In a tilting drum, a worm must be held both ways along its axis and moved up to 4 mm rearward, from outside, to take up gear wear. This part does both. Distances run rearward along the worm, from the axis of the wheel that it drives. The drum has a 16 mm bore, then an M18 x 1 thread from 23.6 to 31 mm, where it ends; a 3 mm lock nut bears there. The worm's 8 mm shaft runs in a bush 10 mm across and 5.5 mm long, whose 15 mm flange occupies 14 to 15 mm. Behind, a 14 mm shim pack and a circlip on the shaft occupy 32.5 to 34.8 mm and need 15 mm of room; a knob begins at 35.2 mm. Thrust is 625 N either way. Yearly quantity: 1,000.

Turning has to move the worm, so the part is a long nut with an outside thread, turned from 6061 aluminium and anodised. It is 20 mm long, from 15 to 35 mm.

The front 9 mm is a plain 15.98 mm pilot that keeps the worm in line in the drum's bore. The bush is pressed into its 10 mm bore and takes the thrust one way. The mouth of that bore is countersunk 1.2 mm x 45°, because the bend under the flange is up to 1 mm in radius: a sharp mouth would keep the flange off the nut's face by as much. At the rear, a 15 mm recess, 2.5 mm deep, holds shims and circlip, which take it the other way.

The M18 x 1 thread is 10 mm long and stands 4 mm out of the drum, enough for the lock nut. Six millimetres engage at first, and 2 mm after the full adjustment. Even then, 625 N over π × 17 × 2 mm is about 6 MPa. A slot 1.5 mm wide across the rear end takes the turning tool.

The part in OpenSCAD (millimetres):

```openscad
/* Ring nut. Holds the lean worm both ways: turned from behind, it sets the backlash, and a lock nut jams it.
z = 0 is the nut's front end, at 15 mm in the brief; z runs rearward. */

$fn = 96;

EDGE = 0.4;  // chamfer on the front edge
SEAM = 0.2;  // how far the circlip lies inside the rear end
REAR_EDGE = 0.7;  // chamfer on the rear edge
PLAY = 0.04;
FINE = 1;  // pitch of the M18 thread, and length of the cone that leads into it
CRADLE_REAR = 31;
WORM_SHIFT = 4;
WORM_SET = WORM_SHIFT / 2;  // before any adjustment, the worm's middle stands so far in front of its wheel's axis
LEAN_SPAN = 14.5;
DRIVER_SLOT = 1.5;
SHIM_T = 1.5;
CLIP_T = 0.8;
CLIP_ROOM_D = 15;
LINED_D = 10;
LINED_WALL = 1;
LINED_SINK = 1.2;  // countersink that clears the bend under the bush's flange
LEAN_BORE_D = 16;
NUT_M = 18;
NUT_THREAD_L = 11;
NUT_OUT = 4;

NUT_Y = LEAN_SPAN - WORM_SET + SHIM_T + LINED_WALL;
NUT_END = CRADLE_REAR + NUT_OUT;
CLIP_Y = NUT_END - SEAM - CLIP_T;
NUT_L = NUT_END - NUT_Y;
NUT_SEAT = CLIP_Y - SHIM_T - NUT_Y;

shoulder = NUT_L - NUT_THREAD_L;
d = LEAN_BORE_D - PLAY / 2;

module nut() {
    rotate_extrude()
        polygon([
            // outside, from the front end to the rear
            [d / 2 - EDGE, 0],
            [d / 2, EDGE],
            [d / 2, shoulder],
            [NUT_M / 2, shoulder + FINE],
            [NUT_M / 2, NUT_L - REAR_EDGE],
            [NUT_M / 2 - REAR_EDGE, NUT_L],
            // bore, from the rear end to the front
            [CLIP_ROOM_D / 2, NUT_L],
            [CLIP_ROOM_D / 2, NUT_SEAT],
            [LINED_D / 2, NUT_SEAT],
            [LINED_D / 2, LINED_SINK],
            [LINED_D / 2 + LINED_SINK, 0],
        ]);
}

module driver_slot() {
    translate([0, 0, NUT_L])
        cube([2 * NUT_M, DRIVER_SLOT, 2 * DRIVER_SLOT], center = true);
}

difference() {
    nut();
    driver_slot();
}
```
